- The gripping face of a prosthetic little finger's tip, which otherwise is smooth painted nylon.
- Datum: the tip's hinge, x toward the end, y toward the pad side.
- The tip is 16 mm long and 16.2 mm wide at its root. At x = 10.5 its pad side is about 6 mm from the axis and falls toward the end by 25 to 30°.
- Behind it lies the joint's socket, 7.2 mm in radius about the hinge. The nylon between must stay at least 1 mm thick.
- It presses with up to 20 N on glass, metal, paper and food packs, and is rubbed and wiped daily.
- It must not peel off at its edge, and must match a white hand.
- 100 are needed each year.

Friction and wear ask for a rubber, and skin grease and food oils for one that resists them: white NBR, transfer moulded. A mould this small pays even for short runs.

The pad is a rounded block, 6.7 mm along the finger and 7.7 mm across, sunk in a pocket so that little of its edge can be caught. Its back is flat for the glue and leans 26° with the slope of the fingertip, so the rubber is of fairly even thickness, close to 3 mm in the middle. The length is what the joint's socket allows: at the rear edge of the pocket just over 1 mm of nylon is left.

The face copies the fingertip's curve but stands 0.3 mm proud, so an object touches rubber before paint. With 20 N on its whole area of 45 mm² the pressure is 0.44 MPa. The corners have a 2.8 mm radius and give the glue no sharp place to start peeling.

CAD program (CadQuery, mm):

```python
"""Short finger pad."""

import math
import cadquery as cq

TIP, RADIUS = 16, 8.1
TIP_ROWS = [
    (-0.25, 1, 1, 1), (0, 1, 1, 1), (0.22, 0.985, 0.97, 0.98), (0.42, 0.965, 0.9, 0.945), (0.6, 0.945, 0.79, 0.89),
    (0.75, 0.93, 0.62, 0.81), (0.87, 0.915, 0.36, 0.68), (0.945, 0.905, 0, 0.51), (0.985, 0.9, -0.4, 0.31), (1, 0.89, -0.72, 0.13),
]
TIP_PAD_AT, TIP_PAD_SIZE, TIP_PAD_DEPTH, TIP_PAD_LEAN = (0.66, 0.69), (0.42, 0.95), 2.2, 0.95  # shares, but for the depth
PAD_PROUD, PAD_ROOM = 0.3, 6


def polar(radius, angle):
    return cq.Vector(radius * math.cos(math.radians(angle)), radius * math.sin(math.radians(angle)))


def closed_curve(points):
    """A smooth closed curve, as a section for a loft."""
    edge = cq.Edge.makeSpline([cq.Vector(*p) for p in points], periodic=True, parameters=list(range(len(points) + 1)))
    return cq.Wire.assembleEdges([edge])


def pad_plane(length, radius):
    """The floor of a pad."""
    lean = math.degrees(math.atan(TIP_PAD_LEAN * radius / length))
    out = polar(1, 90 - lean)
    crown = cq.Vector(TIP_PAD_AT[0] * length, TIP_PAD_AT[1] * radius)
    return cq.Plane(origin=crown - out * TIP_PAD_DEPTH, xDir=cq.Vector(out.y, -out.x, 0), normal=out)


def pad_room(length, width):
    return (
        cq.Workplane("XY")
        .box(length, width, PAD_ROOM, centered=(True, True, False))
        .edges("|Z")
        .fillet(0.42 * min(length, width))
    )


def tip_body(length, radius):
    """Round at the root, straight along the nail, and drawn up to a point on the pad side."""
    sections = []
    for x, back, pad, half in TIP_ROWS:
        ring = [polar(radius, 90 + 30 * k) for k in range(12)]
        sections.append(closed_curve([(x * length, (pad - back) / 2 * radius + p.y * (pad + back) / 2, p.x * half) for p in ring]))
    return cq.Solid.makeLoft(sections)


def tip_pad(length, radius):
    """A pad with the crown of the piece in which it lies, its flat back on z = 0."""
    flat = cq.Location(pad_plane(length, radius)).inverse
    crown = tip_body(length, radius).moved(cq.Location(cq.Vector(0, 0, PAD_PROUD)) * flat)
    return pad_room(TIP_PAD_SIZE[0] * length, TIP_PAD_SIZE[1] * radius).intersect(cq.Workplane(obj=crown))


result = tip_pad(TIP, RADIUS)
```
